A stove burner is lit by a small pilot flame at the end of a tube, with a spark at its mouth. This piece holds tube and electrode on the gas valve. The datum is the valve's flat face, with the pilot nozzle's axis square to it.

- An M3 screw enters the face 13.5 mm to one side of the axis.
- The tube, 9 mm outside, slips over the nozzle and runs from 5.5 to 80.5 mm. It is joined for good.
- The electrode stands parallel, 12 mm to the other side. It has a 5 mm shank with a flat 2.1 mm from its centre, facing away from the tube, and an M5 nut. Its 1.2 mm wire ends over the tube's lip, centred 21 mm above the shoulder.
- Spark gap is 4 mm; the current returns through this piece.
- It carries about 11 g, close to flames.
- 200,000 a year.

The gap fixes the height of the electrode's seat: 80.5 + 4 + 0.6 - 21 = 64.1 mm from the valve face.

A strip bent twice reaches it: a foot under the screw, an upright beside the tube, and a shelf with its upper face at 64.1 mm. One strip also gives the spark an unbroken metal path back to the valve. Near flames I choose stainless 430, and 1 mm by 14 mm is ample for 11 g. A progressive die makes it complete.

The upright stands 3 mm clear of the tube. The shelf has a 9.1 mm hole, in which the tube is tacked, and a 5.2 mm hole with a flat. The flat stops the electrode turning, so its wire stays over the mouth when the nut is tightened. The screw hole is 3.4 mm, a clearance fit that lets the tube settle on the nozzle's axis.

The part in FreeCAD (millimetres):

```python
"""Pilot bracket. Screwed to the valve beside the gas joint, it carries tube and electrode, and earths the spark."""

import math

import FreeCAD as App
import Part
from FreeCAD import Vector

M3_CLEAR = 3.4
BEND_R = 1  # inside the folds
TUBE_D = 9
TUBE_L = 75
TUBE_AT = 5.5
BRACKET_T, BRACKET_W, BRACKET_XS, BRACKET_SCREW_X = 1, 14, (-18.5, -7.5, 18), -13.5
ELECTRODE_X, ELECTRODE_FLAT, ELECTRODE_WIRE, SPARK_GAP = 12, 2.1, (1.2, 21), 4  # wire: diameter, height of its bent tip
BRACKET_L = TUBE_AT + TUBE_L + SPARK_GAP + ELECTRODE_WIRE[0] / 2 - ELECTRODE_WIRE[1]


def electrode_section(origin, play):
    """The shank, with the flat that keeps the wire's tip over the pilot's mouth."""
    r, flat = 2.5 + play, ELECTRODE_FLAT + play
    h = math.sqrt(r**2 - flat**2)
    start, middle, end = (origin + Vector(*p) for p in ((flat, -h, 0), (-r, 0, 0), (flat, h, 0)))
    return Part.Face(Part.Wire([Part.Arc(start, middle, end).toShape(), Part.LineSegment(end, start).toShape()]))


(foot, x, end), z = BRACKET_XS, BRACKET_L - BRACKET_T
profile = [
    (foot, 0), (x, 0), (x, z), (end, z),
    (end, BRACKET_L), (x - BRACKET_T, BRACKET_L), (x - BRACKET_T, BRACKET_T), (foot, BRACKET_T),
]
outline = Part.makePolygon([Vector(px, -BRACKET_W / 2, pz) for px, pz in profile + profile[:1]])
bracket = Part.Face(outline).extrude(Vector(0, BRACKET_W, 0))
for corner, r in (
    (Vector(x - BRACKET_T, 0, BRACKET_T), BEND_R),
    (Vector(x, 0, 0), BEND_R + BRACKET_T),
    (Vector(x, 0, z), BEND_R),
    (Vector(x - BRACKET_T, 0, BRACKET_L), BEND_R + BRACKET_T),
):
    fold = min(bracket.Edges, key=lambda edge: edge.CenterOfMass.distanceToPoint(corner))
    bracket = bracket.makeFillet(r, [fold])

screw_hole = Part.makeCylinder(M3_CLEAR / 2, 2, Vector(BRACKET_SCREW_X, 0, BRACKET_T - 2))
tube_hole = Part.makeCylinder((TUBE_D + 0.1) / 2, 2, Vector(0, 0, BRACKET_L - 2))
electrode_hole = electrode_section(Vector(ELECTRODE_X, 0, z - BRACKET_T), 0.1).extrude(Vector(0, 0, 2 * BRACKET_T))

result = bracket.cut(screw_hole).cut(tube_hole).cut(electrode_hole)
Part.show(result)
```
